- Leads thin wires through a pan-and-tilt unit, clear of its gears, and carries their junction block.
- Datum: the pan axis at the unit's underside; x left, y rearward, z up.
- Wires rise through a hollow shaft with a 14 mm bore, which ends at z 43.3 and turns below the guard.
- Two 16 mm motors lie along y, at (x 15.9, z 51.8) and (x −10.3, z 56.4).
- Front plate at y −22. The case's back face is at y 26, open above z 43.5, with M3 threads at x ±7, z 28.
- The junction block, 18 × 10 mm, sits behind the case at z 37.
- About six wires of 1.2 to 1.8 mm; grease nearby.
- 60 a year.

The only free way runs between the motors and just above the turning shaft. That leaves a channel about 13 mm wide and 5 mm high, with thin walls and a tab at right angles. At 60 a year a mould does not pay and milling would be slow, so it is printed in PA12, which also insulates and stands grease.

The trough is 13.4 mm wide outside with 1.5 mm walls and is open on top, so wires can be laid in. Its floor starts at z 44, 0.7 mm over the shaft's end, and its rims stay at least 0.5 mm off the motors. An 8 mm hole on the pan axis lets the wires up.

It runs from the back to 0.5 mm short of the front plate. The 2 mm tab lies on the case's back, takes two M3 screws and gives the junction block a flat face 21 mm wide.

CAD program (build123d, mm):

```python
"""Lead guard. Trough between the two motors, which keeps every lead off the wheels and worms; its tab on the case's back carries the junction block."""

import math
from build123d import *

CUT = Mode.SUBTRACT
THREADS = {2: (0.4, 2.4, 3.8, 1.5), 3: (0.5, 3.4, 5.5, 2.5), 4: (0.7, 4.5, 7, 3), 5: (0.8, 5.5, 8.5, 4), 6: (1, 6.6, 10, 5), 8: (1.25, 9, 13, 6)}
AIM_YS = (-37, -29, -22, 26)
GUARD_XS = (-6, 7.4)
GUARD_ZS = (24.5, 44, 49)
GUARD_T = 2
GUARD_HOLES = [(-7, 28), (7, 28)]


def at_y(y):
    """Sketch plane in x and z that faces forward."""
    return Plane.XZ.offset(-y)


def at_z(z):
    return Plane.XY.offset(z)


def on(plane, spots):
    return [plane.from_local_coords(spot) for spot in spots]


def outline(plane, corners):
    """A face through the corners (u, v) or (u, v, radius)."""
    if sum(a[0] * b[1] - b[0] * a[1] for a, b in zip(corners, corners[1:] + corners[:1])) < 0:
        corners = corners[::-1]
    points, turns, edges = [Vector(c[0], c[1]) for c in corners], [], []
    for k, corner in enumerate(corners):
        p, r = points[k], corner[2] if len(corner) > 2 else 0
        back, ahead = (points[k - 1] - p).normalized(), (points[(k + 1) % len(points)] - p).normalized()
        half = math.radians(back.get_angle(ahead)) / 2
        turns.append((p + back * r / math.tan(half), p + (back + ahead).normalized() * (r / math.sin(half) - r), p + ahead * r / math.tan(half)) if r else (p,))
    for turn, following in zip(turns, turns[1:] + turns[:1]):
        if len(turn) == 3:
            edges.append(Edge.make_three_point_arc(*turn))
        if (following[0] - turn[-1]).length > 1e-6:
            edges.append(Edge.make_line(turn[-1], following[0]))
    return Face(Wire(edges)).moved(plane.location)


def oblong(plane, u0, u1, v0, v1, r=0):
    return outline(plane, [(u0, v0, r), (u1, v0, r), (u1, v1, r), (u0, v1, r)])


def discs(plane, d, spots=((0, 0),)):
    return [Face(Wire.make_circle(d / 2, Plane(p, z_dir=plane.z_dir))) for p in on(plane, spots)]


(left, right), (tab, low, rim), wall, back = GUARD_XS, GUARD_ZS, 1.5, AIM_YS[3] + GUARD_T
with BuildPart() as part:
    trough = [(left, rim), (left, low), (right, low), (right, rim), (right - wall, rim), (right - wall, low + wall), (left + wall, low + wall), (left + wall, rim)]
    extrude(outline(at_y(back), trough), back - AIM_YS[2] - 0.5)
    extrude(oblong(at_y(back), -10.5, 10.5, tab, low + wall, 2), GUARD_T)
    extrude(discs(at_y(back), THREADS[3][1], GUARD_HOLES), GUARD_T, mode=CUT)
    extrude(discs(at_z(low), 8), wall, mode=CUT)

result = part.part
```
